A toy that climbs smooth indoor walls is held on by 620 Pa of suction under its flat floor, and this seal closes the 1.6 mm between floor and wall while sliding at 0.24 m/s over paint with 0.1 mm grain. It is stuck to the floor by foam tape 0.5 mm thick, and should enclose at least 40 cm² yet press lightly, since its drag costs grip. With y tailward from the middle of the leg rows, it must leave outside it the wheels (18 mm across, 3.6 wide, centred at x ±18.9, y 15), skids of 4 mm at y −48 and 68.1, which stop 0.6 mm short of the wall, and the floor's openings for switch and charging plug, all forward of y −37.6, and keep its taped edge clear of an air channel 10.9 mm wide on the centre line, which ends in a 31 mm round opening at y 41. Yearly need: 200,000.

Grain of 0.1 mm calls for a lip that follows the wall by itself. A rigid rim would leak or drag, so the skirt is coated knit, 0.25 mm thick, set hot over a ring and trimmed inside and out.

It is 9 mm wide, of which the inner 3 mm is taped. From there it slopes down to a lip drawn 0.3 mm past the wall plane, so that with the toy level it touches before any suction builds; the suction then presses it on. Tipped on to its rear skid, 53 mm behind the axle, the toy lifts the front lip, 49 mm ahead of it, by 0.6 × 49 / 53 = 0.55 mm, and that lip stands 0.25 mm off the wall until suction draws it down. So the knit must be limp, 0.02 N mm in bending: over the 4.5 mm from tape to lip, 100 Pa then bends it 0.0001 × 4.5⁴ / (8 × 0.02) = 0.26 mm. The free edge turns up like a ski, to 0.5 mm above the wall, so it rides over grain in either direction.

The outline encloses about 45 cm² within the line of contact. It draws in to x ±16 beside the wheels, 1.1 mm from the tyres. There the taped edge still ends at x ±7, outside the air channel's ±5.45.

The part in CadQuery (millimetres):

```python
"""Skirt. Taped on along its inner edge."""

import cadquery as cq

BASE_Z = 1.6
SKIRT = [(0, -35), (13, -35), (27.5, -20), (27.5, 7), (17.5, 9), (16, 10.5), (16, 19.5), (17.5, 21), (29, 24), (29, 47), (21, 61), (9, 66), (0, 66)]  # its free edge, which leaves the wheels outside
SKIRT_W, SKIRT_T, SKIRT_TAPE_W, SKIRT_TAPE_T = 9, 0.25, 3, 0.5
SKIRT_LAND = BASE_Z - SKIRT_TAPE_T - SKIRT_T
SKIRT_PRESS = 0.3  # the lip is drawn so far into the wall
SKIRT_LIP = [(0, 0.5), (1.1, -SKIRT_PRESS), (1.5, -SKIRT_PRESS)]  # its underside: distance from the free edge, height


def both(half):
    """The whole outline of which half is the left side."""
    return [*half, *((-x, y) for x, y in reversed(half) if x)]


def inset(points, by):
    """The polygon with every side moved in by that much."""
    way = 1 if sum(a[0] * b[1] - a[1] * b[0] for a, b in zip(points, [*points[1:], points[0]])) > 0 else -1
    corners = []
    for a, b, c in zip([points[-1], *points], points, [*points[1:], points[0]]):
        m, n = (cq.Vector(p[1] - q[1], q[0] - p[0]).normalized() * way for p, q in ((a, b), (b, c)))
        step = (m + n) * (by / (1 + m.dot(n)))
        corners.append((b[0] + step.x, b[1] + step.y))
    return corners


def skirt_face(lift=0):
    return [(by, z + lift) for by, z in (*SKIRT_LIP, (SKIRT_W - SKIRT_TAPE_W, SKIRT_LAND), (SKIRT_W, SKIRT_LAND))]


section = [*skirt_face(), *reversed(skirt_face(SKIRT_T))]

rings = [[(x, y, z) for x, y in inset(both(SKIRT), by)] for by, z in section]
quads = [[a[k - 1], a[k], b[k], b[k - 1]] for a, b in zip(rings, [*rings[1:], rings[0]]) for k in range(len(a))]
faces = [cq.Face.makeFromWires(cq.Wire.makePolygon(quad, close=True)) for quad in quads]
ring = cq.Solid.makeSolid(cq.Shell.makeShell(faces))

result = cq.Workplane(obj=ring).clean()
```
